A moving cable runs along the arms of a scissor lift and is held by P-clips. The arms are 12.7 mm steel plates in bending that should not be drilled for this. We need the seat between arm and clip, eight per lift and 320 a year.

Datum: the cable's axis where it crosses the seat, x towards the clip's screw.
- Cable: 10 mm. The clip's loop is 14.6 mm across, its band 12 mm wide, its foot 1.8 mm thick.
- Clip screw: M5 × 8 at x 13 mm.
- The arm's face is flat and can be welded to.
- Load: the cable's own push of a few newtons, and now and then a tug by hand, say 50 N.
- The arm swings through 32° with every lift, indoors.

Since the arm must not be drilled, the thread has to sit in something welded onto it. I use a small block of S235 plate, 30 × 18 mm with R3 corners, laser-cut and tapped M5.

The screw decides the thickness. It is 8 mm long, and the clip's foot takes 1.8 mm of that, so 6.2 mm enter the thread. In 7.94 mm plate the tip stops 1.7 mm short of the arm, and the screw can clamp the clip instead of bottoming on the arm.

The pad reaches from x −8.5 to 21.5 mm. The loop's outer edge is at x −7.3, so the whole clip lies on the pad and cannot rock under a tug. At 18 mm it is 3 mm wider than the band on each side, and 6 mm of metal remain round the thread. With 320 a year, a plain shape that nests closely on the sheet is worth having.

CAD program (FreeCAD, mm):

```python
"""Clip pad."""

import FreeCAD as App
import Part
from FreeCAD import Vector

T_TAPPED = 7.94
DECK_CABLE_D = 10


def rounded(length, width, r, z0, z1, at=(0, 0)):
    """A block with rounded upright edges, its middle on the point."""
    corner = Vector(at[0] - length / 2, at[1] - width / 2, z0)
    box = Part.makeBox(length, width, z1 - z0, corner)
    upright = [e for e in box.Edges if e.BoundBox.ZLength > (z1 - z0) / 2]
    return box.makeFillet(r, upright)


def holes(shape, points, d, length=30):
    for x, y in points:
        shape = shape.cut(Part.makeCylinder(d / 2, length, Vector(x, y, -length / 2)))
    return shape


def clip_reach(d):
    """From the middle of a P-clip's loop to its screw."""
    return d / 2 + 8


pad = rounded(30, 18, 3, -T_TAPPED, 0, (clip_reach(DECK_CABLE_D) / 2, 0))
pad = holes(pad, [(clip_reach(DECK_CABLE_D), 0)], 5)

result = pad
Part.show(result)
```
